- Purpose: locks a cross-drilled mop handle in its socket; pushed on from behind and pulled off by hand.
- Datum: the socket's axis, at the level of the cross hole.
- Socket: a tube 29.6 mm wide outside, with 5.8 mm holes through both walls. Its bore is 24.7 mm wide here.
- Handle: 20 to 24 mm, with a 6 mm cross hole.
- Room: a clamping nut comes down to 4.8 mm above the datum. Below there is plain tube for 25 mm.
- Loads: 100 N of pull along the handle, and up to 3 Nm of twist, which a separate clamp shares.
- It must not fall off in use.
- Make 50,000 a year, for indoor work.

Peg and spring are one PP moulding, so there is no loose pin to lose. The 5 mm peg runs through both walls and ends 1.5 mm beyond the band's inner radius. A 100 N pull shears it at 100 / (2 × 19.6) = 2.55 MPa and, on a 20 mm handle, bends it at 50 N × 2.36 mm / 12.3 mm³ = 9.6 MPa or more. The full 3 Nm on a 20 mm handle would bend it at 121 N × 2.36 mm / 12.3 mm³ = 23 MPa or more, so there the clamp's share matters.

A C-shaped band, 2.6 mm thick, holds it on. Its inner radius of 14.85 mm just clears the tube. The mouth is 23.4 mm wide, so each arm springs out by about 3.1 mm and closes behind the tube's widest part. Slanted ends lead the tube in.

The band reaches only 3.5 mm above the peg's axis, which clears the nut, and 6.5 mm below it, where there is room. Its arms narrow toward the tips. The mould parts through the peg, and the band drafts both ways from there.

The model, in FreeCAD:

```python
"""Handle clip."""

from math import cos, hypot, radians, sin, tan

import FreeCAD as App
import Part
from FreeCAD import Vector

DRAFT = 1


def slope(angle):
    return tan(radians(angle))


def polygon_face(points):
    return Part.Face(Part.makePolygon(points + points[:1]))


CLIP_R, CLIP_T, CLIP_OPEN, PEG_D, PEG_PROUD = 14.85, 2.6, 52, 5, 1.5
CLIP_LOW, CLIP_HIGH, CLIP_TAPER = 6.5, 3.5, 2.5  # the back of the band

outer, low, high = CLIP_R + CLIP_T, CLIP_LOW * slope(DRAFT), CLIP_HIGH * slope(DRAFT)
x, y = CLIP_R * sin(radians(CLIP_OPEN)), -CLIP_R * cos(radians(CLIP_OPEN))

# the profile stands at -Y, so that the seam falls in the mouth
band = polygon_face([
    Vector(0, -CLIP_R, 0),
    Vector(0, -CLIP_R - low, -CLIP_LOW),
    Vector(0, -outer + low, -CLIP_LOW),
    Vector(0, -outer, 0),
    Vector(0, -outer + high, CLIP_HIGH),
    Vector(0, -CLIP_R - high, CLIP_HIGH),
])
clip = band.revolve(Vector(0, 0, 0), Vector(0, 0, 1), 360)
rims = [e for e in clip.Edges if isinstance(e.Curve, Part.Circle) and abs(e.CenterOfMass.z) > 1]
clip = clip.makeFillet(0.5, rims)

# the mouth, whose slanted ends lead the socket in
mouth = polygon_face([
    Vector(0, y + x * outer / CLIP_R, 0),
    Vector(-x - CLIP_R, y - outer, 0),
    Vector(x + CLIP_R, y - outer, 0),
])
# moving the triangle along Y as it rises or falls drafts both ends
shift = 2 * CLIP_LOW * slope(DRAFT) * hypot(CLIP_R, outer) / CLIP_R
mouth_top = mouth.extrude(Vector(0, shift, 2 * CLIP_LOW))
mouth_bottom = mouth.extrude(Vector(0, shift, -2 * CLIP_LOW))

# the arms narrow toward their tips
side = -outer - 1
width = Vector(2 * (outer + 1), 0, 0)
arms_top = polygon_face([
    Vector(side, CLIP_R / 2, CLIP_HIGH + 1),
    Vector(side, -outer, CLIP_HIGH + 1),
    Vector(side, -outer, CLIP_HIGH - CLIP_TAPER - 1),
]).extrude(width)
arms_bottom = polygon_face([
    Vector(side, CLIP_R / 2, -CLIP_LOW - 1),
    Vector(side, -outer, CLIP_TAPER - CLIP_LOW),
    Vector(side, -outer, -CLIP_LOW - 1),
]).extrude(width)

peg = Part.makeCylinder(
    PEG_D / 2, 2 * CLIP_R + 1 + PEG_PROUD, Vector(0, CLIP_R + 1, 0), Vector(0, -1, 0)
)
tip = min(peg.Edges, key=lambda e: e.CenterOfMass.y)
peg = peg.makeFillet(PEG_D / 2 - 0.5, [tip])

result = clip.cut([mouth_top, mouth_bottom]).cut([arms_top, arms_bottom]).fuse(peg)
Part.show(result)
```
